In a diving robot's oil store a piston separates oil from the hull's air. We need 20 a year.

It runs in an anodised 6061 aluminium bore of 44 mm, between a ledge (42 mm inside diameter) at the oil end and the flat rim of a disc 71 mm further on. It must travel 44 mm between them. A coil spring, 33 mm outside, pushes on it from the air side with 38 to 82 N and is squeezed into 24 mm when the piston is against the disc. An optical ranger looks down the spring's middle at the piston.

Friction matters: the pump's suction is marginal, so allow 20 N running. In a fault, 26 bar of oil presses the piston onto the disc. The oil may be as cold as 4 °C.

Stops 71 mm apart less 44 mm of travel leave a length of 27 mm. The spring still needs 24 mm at the far stop, so the piston is hollow to within 3 mm of its face. That crown is also the ranger's target. At 26 bar it sees 1.24 × 2.6 × (17.25/3)² = 107 MPa, well under the alloy's yield.

It is turned from 6061-T6, the bore's own alloy, so cold hardly changes the seal's squeeze. The body is 43.7 mm across and never touches the bore. Two PTFE guide rings, 21 mm between centres, carry it and keep it from tilting.

One O-ring, 38 × 3, seals it with 17% squeeze; a second would add friction. Its groove lies where the hollow is 34.5 mm wide, just clear of the spring, and leaves 2.25 mm of wall. Behind it the hollow opens to 38.4 mm.

Skirt, grooves and hollow are cut in one chucking, and the crown is faced after parting.

The model, in build123d:

```python
"""Piston. Of the reservoir's own alloy, so that the cold leaves the squeeze as it is; only its guide rings and its seal touch the bore."""

from build123d import *

EDGE = 0.3  # lead-in of bores and broken edges
RESERVOIR_R = 23.5
RESERVOIR_BORE = 22
PISTON_L = 27
PISTON_CROWN = 3
SPRING_D = 33
PISTON_CORD, PISTON_SQUEEZE = 3, 0.5  # O-ring 38 x 3: 17%, and 10% with cord, stretch, turning and the guide rings' play all against it
PISTON_GROOVE = (6, 4, RESERVOIR_BORE - PISTON_CORD + PISTON_SQUEEZE)  # from the crown, width, root radius
GUIDE_RING, RING_GROOVE_W, RING_PLAY, RING_LAND = (2.5, 1.55), 2.65, 0.03, 1.5  # ISO 10766 wear rings, one at each end of the piston
RING_GROOVES, RING_ROOT = (RING_LAND, PISTON_L - RING_LAND - RING_GROOVE_W), RESERVOIR_BORE - GUIDE_RING[1] - RING_PLAY


def turn(profile, mode=Mode.ADD):
    """Revolves a list of (radius, z) about the piece's z axis."""
    revolve(Plane.XZ * Face(Wire.make_polygon([(r, z, 0) for r, z in profile])), Axis.Z, mode=mode)


PISTON_R, SPRING_ROOM_R, SKIRT_R, SKIRT_Z = RESERVOIR_BORE - 0.15, SPRING_D / 2 + 0.75, 19.2, 11.5
PISTON_INSIDE = [(SKIRT_R, PISTON_L), (SKIRT_R, SKIRT_Z + 2), (SPRING_ROOM_R, SKIRT_Z), (SPRING_ROOM_R, PISTON_CROWN)]
PISTON_PROFILE = [(0, 0), (PISTON_R - EDGE, 0), (PISTON_R, EDGE), (PISTON_R, PISTON_L - EDGE), (PISTON_R - EDGE, PISTON_L), *PISTON_INSIDE, (0, PISTON_CROWN)]
PISTON_GROOVES = [PISTON_GROOVE, *[(z, RING_GROOVE_W, RING_ROOT) for z in RING_GROOVES]]

with BuildPart() as piston:
    turn(PISTON_PROFILE)
    for z, wide, root in PISTON_GROOVES:
        turn([(root, z), (RESERVOIR_R, z), (RESERVOIR_R, z + wide), (root, z + wide)], Mode.SUBTRACT)

result = piston.part
```
